- Hangs under a laser's mirror, holds the focusing lens over the cloth and lets a fitter set the focus.
- Heights in mm above the table, on the beam's axis.
- Mirror block: a 25 mm bore, open downward, from 300 to 342. A locking screw presses from the side at 320.
- Beam: comes through a 14 mm hole above.
- Lens: 20 mm across, 2 thick, focal length 76.2. Its upper face sits at 81.
- Lens holder: screws in from below with M22 x 1, 8 mm long including its runout. Its shoulder meets the tube at 67, and it presses the lens up through an O-ring.
- A clamp with a 25.5 mm bore grips the tube from 85 to 97 and carries a light shield.
- Stray laser light and some smoke inside.
- 200 a year.

The tube has to slide in a 25 mm bore, seat a lens and take a fine thread. Drawn aluminium tube, 25 outside and 17 inside, needs turning only at its ends. The 17 mm bore clears the 14 mm beam and leaves a ledge for the 20 mm lens.

It is 268 mm long, from 67 to 335. The top 50 mm is skimmed to 24.9, so it slides in the block with 0.1 mm of play. Of this, 35 mm sits in the bore. The tube can rise 7 mm before it meets the bore's end, and can drop about 12 before its edge reaches the locking screw.

At the bottom an M22 x 1 thread runs 9 mm deep and leaves a 1.5 mm wall. Above it a 21 mm bore takes the O-ring, and from 79 a 20.1 mm seat takes the lens and ends in the ledge at 81. Lens seat and thread are cut from the same end, so the lens lies square to the holder. The seat also centres it to 0.05 mm: in a plain 21 mm bore the 20 mm lens can sit 0.5 mm off the axis, and the focus moves aside as far. The outside is painted black up to the skimmed top 50 mm, which is masked and stays bare: 0.05 mm of paint all round would take up its whole 0.1 mm of play.

The part in build123d (millimetres):

```python
"""Lens tube. M22 x 1 at its lower end, under the 20 lens; its spigot slides in the mirror block for focus. Painted black outside but for the spigot, which is masked."""

from build123d import *

LENS_TUBE_D = 25
LENS_TUBE_Z = (67, 335)
LENS_Z = 79
LENS_SEAT_D = 20.1  # centres the 20 lens to 0.05
SPIGOT_D = 24.9
SPIGOT_L = 50


def outline(points):
    """A closed sketch through (x, y) or (x, y, corner radius)."""
    with BuildSketch() as sketch:
        corners = [point[:2] for point in points]
        area = sum(a[0] * b[1] - b[0] * a[1] for a, b in zip(corners, corners[1:] + corners[:1]))
        Polygon(*(corners if area > 0 else corners[::-1]), align=None)
        for x, y, radius in (point for point in points if len(point) == 3):
            fillet(sketch.vertices().sort_by_distance((x, y, 0))[0], radius)
    return sketch.sketch


def turned(profile, mode=Mode.ADD):
    """Revolves (radius, z) points about z."""
    revolve(Plane.XZ * outline(profile), Axis.Z, mode=mode)


low, top = LENS_TUBE_Z
with BuildPart() as barrel:
    turned([(11, low), (LENS_TUBE_D / 2, low), (LENS_TUBE_D / 2, top - SPIGOT_L), (SPIGOT_D / 2, top - SPIGOT_L), (SPIGOT_D / 2, top), (8.5, top), (8.5, LENS_Z + 2), (LENS_SEAT_D / 2, LENS_Z + 2), (LENS_SEAT_D / 2, LENS_Z), (10.5, LENS_Z), (10.5, low + 9), (11, low + 9)])

result = barrel.part
```
